Rain must not reach the electric contacts where a camera plugs into a drone. The seal lies in a round recess of the camera's flange, 40.2 mm across and 0.6 mm deep, with a 33.4 mm plug standing up through its middle; the aircraft's flat socket face closes down onto the flange around it. It is squeezed by hand through a small bayonet at each fitting, so it must yield to a light force, and it stays with the camera when that is taken off. Service is from -20 to 50 °C, and 4,000 are wanted a year.

A flat ring is all the joint needs, die cut from closed-cell foam sheet. I make it 33.6 mm inside and 40 mm outside, so 0.1 mm is free at each edge and it drops in without buckling. With that play nothing grips it, so a thin film of adhesive bonds it to the floor of the recess, and it stays with the camera.

The thickness is the real choice. At 1 mm it stands 0.4 mm above the flange, and the socket's face presses it to 0.6 mm, 40% less. Solid rubber keeps its volume and has almost no room to spread in this recess, so it would hold the plug off its seat. Foam gives way by closing its own cells, at a force that a hand on the bayonet can supply, and closed cells do not soak up water.

The model, in OpenSCAD:

```openscad
// Plug gasket.

$fn = 96;

SEAL_ID = 33.6;
SEAL_OD = 40;
SEAL_T = 1;

eps = 0.01;

module gasket() {
    difference() {
        cylinder(d = SEAL_OD, h = SEAL_T);
        translate([0, 0, -eps])
            cylinder(d = SEAL_ID, h = SEAL_T + 2 * eps);
    }
}

gasket();
```
